- Lower centre plate of a small quadcopter: it carries arms, legs, battery bay and camera mount.
- Datum: plate centre, +y to the rear.
- Arm clamps stand on top, 5 × 26.4 mm, centred 59.5 and 73.5 mm out on all four diagonals, with M2.5 threads 10.5 mm to each side.
- Leg fittings, 34.6 mm wide, sit below, with M2.5 screws at x ±42.1 and ±58.1, y ±14. They must come off from below, as the top face is then out of reach.
- Landing puts 21 N upward on each leg at x ±126.
- M3 posts below: (±24.5, 13), (±24.5, 57), (±11.5, −43.5), (±11.5, −16). M3 posts above: 21.6 mm from centre on both axes.
- A power module, 22 × 18 mm, is tied down at (0, 46).
- Thin leads drop through near (−30, 0); a warm circuit board above the centre needs air.
- Dry outdoor use; 1,000 a year.

The legs set the thickness. At the inboard screw row, 21 N on an 84 mm lever is 1,764 N mm. If only a strip as wide as the leg fitting carries it, less two holes, 2 mm of sheet sees about 101 MPa. At 1.5 mm it would see 180. I choose 2 mm carbon-epoxy laminate, routed flat with diamond tools.

The outline is 126 mm square with its corners clipped by 17.5. That puts the edge 76.7 mm out on the diagonal, just past the outer clamp's face at 76, and leaves 1.9 mm outside the clamp holes.

The leg holes are 4.2 mm, for broaching nuts that stay in the plate, so a leg unscrews from below. A 20 mm hole in the middle lets air up to the board. A 12 × 6 slot passes the leads, and two short slots take the power module's tie. One more M3 hole lies at (0, −46.5).

The part in build123d (millimetres):

```python
"""Bottom plate."""

import math
from build123d import *

HOLE_M25 = 2.7
HOLE_M3 = 3.2
BOTTOM_T = 2
ARM_Z = 198
ARM_ANGLES = (-135, 45, -45, 135)  # rotors 1 to 4: front right, rear left, front left, rear right
CLAMP_H = 21
CLAMP_PITCH = 21
ROOT_CLAMPS = (59.5, 73.5)
FLOOR = ARM_Z - CLAMP_H / 2
UNDER = FLOOR - BOTTOM_T
BODY, BODY_CLIP = 126, 17.5
DROP_SLOT_X = -30
SPARE_HOLE_Y = -46.5
STANDOFF_X = 24.5
TRAY_POST_Y = (13, 57)
SPLAY, TRACK = 24, 252
FOAM_D = 21
LEG_SPAN = (UNDER - FOAM_D / 2) / math.cos(math.radians(SPLAY))  # from the skid's axis to the bottom plate
HIP_X = TRACK / 2 - LEG_SPAN * math.sin(math.radians(SPLAY))
SOCKET_HOLES = [(x, y) for x in (-6, 10) for y in (-14, 14)]
PRESS_NUT_HOLE = 4.2  # the nuts stay in the bottom plate, so that a socket unscrews from below
PDB_HOLE_R = 30.5 / math.sqrt(2)  # the 30.5 mm pattern, set on its corner
POWER_MODULE, POWER_MODULE_Y = (22, 18, 9), 46
GIMBAL_POSTS = [(x, y) for x in (-11.5, 11.5) for y in (-43.5, -16)]
CUT = Mode.SUBTRACT


def polar(r, angle):
    return r * math.cos(math.radians(angle)), r * math.sin(math.radians(angle))


def on_arm(angle, r, side=0.0, z=0.0):
    return (Rot(0, 0, angle) * Pos(r, side, z)).position


ROOT_HOLES = [on_arm(a, r, s * CLAMP_PITCH / 2) for a in ARM_ANGLES for r in ROOT_CLAMPS for s in (-1, 1)]
TRAY_POSTS = [(x, y) for x in (-STANDOFF_X, STANDOFF_X) for y in TRAY_POST_Y]
PDB_HOLES = [polar(PDB_HOLE_R, a) for a in (0, 90, 180, 270)]


def body_outline():
    with BuildSketch() as outline:
        Rectangle(BODY, BODY)
        chamfer(outline.vertices(), BODY_CLIP)
        fillet(outline.vertices(), 2)
        with Locations(*ROOT_HOLES):
            Circle(HOLE_M25 / 2, mode=CUT)
    return outline.sketch


with BuildPart() as plate:
    with BuildSketch():
        add(body_outline())
        with Locations((DROP_SLOT_X, 0)):
            SlotOverall(12, 6, rotation=90, mode=CUT)  # leads to the gimbal and the receiver's aerial
        Circle(10, mode=CUT)  # cooling air
        with Locations(*TRAY_POSTS, *GIMBAL_POSTS, *PDB_HOLES, (0, SPARE_HOLE_Y)):
            Circle(HOLE_M3 / 2, mode=CUT)
        with Locations(*[(s * (HIP_X + x), y) for s in (-1, 1) for x, y in SOCKET_HOLES]):
            Circle(PRESS_NUT_HOLE / 2, mode=CUT)
        with Locations((0, POWER_MODULE_Y)), GridLocations(0, POWER_MODULE[1] + 1, 1, 2):
            SlotOverall(6, 2.5, mode=CUT)  # tie round the power module
    extrude(amount=BOTTOM_T)

result = plate.part
```
